The wrist joint of a robot is driven by a toothed belt, HTD 8M and 20 mm wide. This is the driven pulley, on the reducer's input shaft.
- The driving pulley has 24 teeth; the reduction is 1.5.
- Datum: the shaft's shoulder. The shaft is 17 in diameter and 28 long from there, with a 5 mm parallel key and an M6 thread in its end.
- The belt runs from 8 to 28 beyond the shoulder.
- A cast wall with a shaft seal lies 1 behind the shoulder.
- A cover leaves 75 of radius, and 42 from the shoulder to its roof, end screw included.
- Torque: 36 N m at the peak, both ways. Speed: 2,600 rpm.
- The belt must not wander off, and a fitter must be able to change it with the pulley in place.
- 300 a year.

The reduction of 1.5 fixes 36 teeth, which makes the toothed rim 90.3 mm across. It is turned from C45, broached for the key, and grooved on the mill to the true 8M profile.

The rim is 22 wide, 1 mm more than the belt on each side. A flange of 98.3 by 2 is turned on at the wall's side. The outer side has none, so the belt slides on and off; a separate disc under the end screw closes it.

A hub of 25 mm, 5 long, stands on the shaft's shoulder and holds the flange clear of the wall. The whole is 29 long, 1 more than the shaft, so the end screw clamps the pulley and not the shaft's end. The key sees 36 / 0.0085 = 4.2 kN, which C45 carries easily.

CAD program (FreeCAD, mm):

```python
"""Large pulley. z = 0 is the rim's outer face, and z rises toward the wall; the shaft's shoulder lies at z = 29."""

import math

import FreeCAD as App
import Part
from FreeCAD import Vector

ORIGIN = (0, 0)
EDGE = 0.5  # chamfer on turned pieces, and at tapped holes that stay open
PLAY = 0.04  # on the width of the keyway
KEYS = {35: (10, 3.3), 22: (6, 2.8), 19: (6, 2.8), 17: (5, 2.3), 16: (5, 2.3)}  # DIN 6885: shaft, (width, depth in the hub)
BELT_PITCH, BELT_WIDTH, PULLEY_TEETH = 8, 20, (24, 36)  # HTD 1440-8M-20
FAR_FACE = 156  # the wall's face; y runs along the shaft, away from the wall
BELT_Y = 164  # y at which the rim begins, at its turned flange
PULLEY_SHAFT = 17


def polar(radius, angle, about=ORIGIN):
    return (about[0] + radius * math.cos(math.radians(angle)), about[1] + radius * math.sin(math.radians(angle)))


def turn(spot, angle, about=ORIGIN):
    """A spot given along and across a direction."""
    return polar(spot[1], angle + 90, polar(spot[0], angle, about))


def turned(profile):
    """A solid of revolution through (radius, level)."""
    points = [Vector(radius, 0, level) for radius, level in profile]
    face = Part.Face(Part.makePolygon(points + points[:1]))
    return face.revolve(Vector(0, 0, 0), Vector(0, 0, 1), 360)


def pulley_radius(teeth):
    return teeth * BELT_PITCH / math.tau - 0.686  # HTD 8M: the pitch line lies 0.686 outside the teeth


def keyway(shaft, low, high, play=PLAY):
    width, depth = KEYS[shaft]
    return Part.makeBox(shaft / 2 + depth, width + play, high - low, Vector(0, -(width + play) / 2, low))


PULLEY_OUT, PULLEY_SEAT = BELT_Y + BELT_WIDTH + 2, FAR_FACE + 1
GROOVES = {24: (3.3, 2.7, 11.3, 0.87), 36: (3.6, 2.63, 7, 1.02)}  # HTD 8M to ISO 13050, by the number of teeth: depth, root radius, angle of each flank, tip radius


def groove_line(teeth):
    """The groove on +x: from the rim over a tip radius, down the flank, round the root and out again; then the land up to the next groove."""
    deep, root, flank, tip_radius = GROOVES[teeth]
    r = pulley_radius(teeth)
    along, aside = polar(r - deep + root, -flank)  # the root's centre, along the flank and across it
    v = aside + root + tip_radius
    tip = (math.sqrt((r - tip_radius) ** 2 - v ** 2), v)
    start = math.degrees(math.atan2(tip[1], tip[0]))
    spots = [
        polar(tip_radius, start, tip),
        polar(tip_radius, (start - 90) / 2, tip),
        (tip[0], aside + root),
        (along, aside + root),
    ]
    half = [Vector(*turn(spot, flank), 0) for spot in spots]
    other = [Vector(p.x, -p.y, 0) for p in half]
    following = Vector(*turn((other[0].x, other[0].y), 360 / teeth), 0)
    return [
        Part.Arc(other[0], other[1], other[2]).toShape(),
        Part.LineSegment(other[2], other[3]).toShape(),
        Part.Arc(other[3], Vector(r - deep, 0, 0), half[3]).toShape(),
        Part.LineSegment(half[3], half[2]).toShape(),
        Part.Arc(half[2], half[1], half[0]).toShape(),
        Part.Arc(half[0], Vector(*polar(r, 180 / teeth), 0), following).toShape(),
    ]


teeth = PULLEY_TEETH[1]
r, wide, high = pulley_radius(teeth), BELT_WIDTH + 2, PULLEY_OUT - PULLEY_SEAT

# Toothed rim, with its outer edge chamfered by a 45 degree cone
groove = groove_line(teeth)
edges = [edge.rotated(Vector(0, 0, 0), Vector(0, 0, 1), 360 * k / teeth) for k in range(teeth) for edge in groove]
rim = Part.Face(Part.Wire(edges)).extrude(Vector(0, 0, wide))
rim = rim.common(Part.makeCone(r - EDGE, r - EDGE + wide, wide))

# Flange and hub
flange, hub = r + 4, 25 / 2
body = turned([
    (0, wide),
    (flange - EDGE, wide),
    (flange, wide + EDGE),
    (flange, wide + 2 - EDGE),
    (flange - EDGE, wide + 2),
    (hub, wide + 2),
    (hub, high - EDGE),
    (hub - EDGE, high),
    (0, high),
])

# Bore, chamfered at both ends
bore = PULLEY_SHAFT / 2
hole = turned([
    (0, 0),
    (bore + EDGE, 0),
    (bore, EDGE),
    (bore, high - EDGE),
    (bore + EDGE, high),
    (0, high),
])

result = rim.fuse(body).cut(hole).cut(keyway(PULLEY_SHAFT, 0, high)).removeSplitter()
Part.show(result)
```
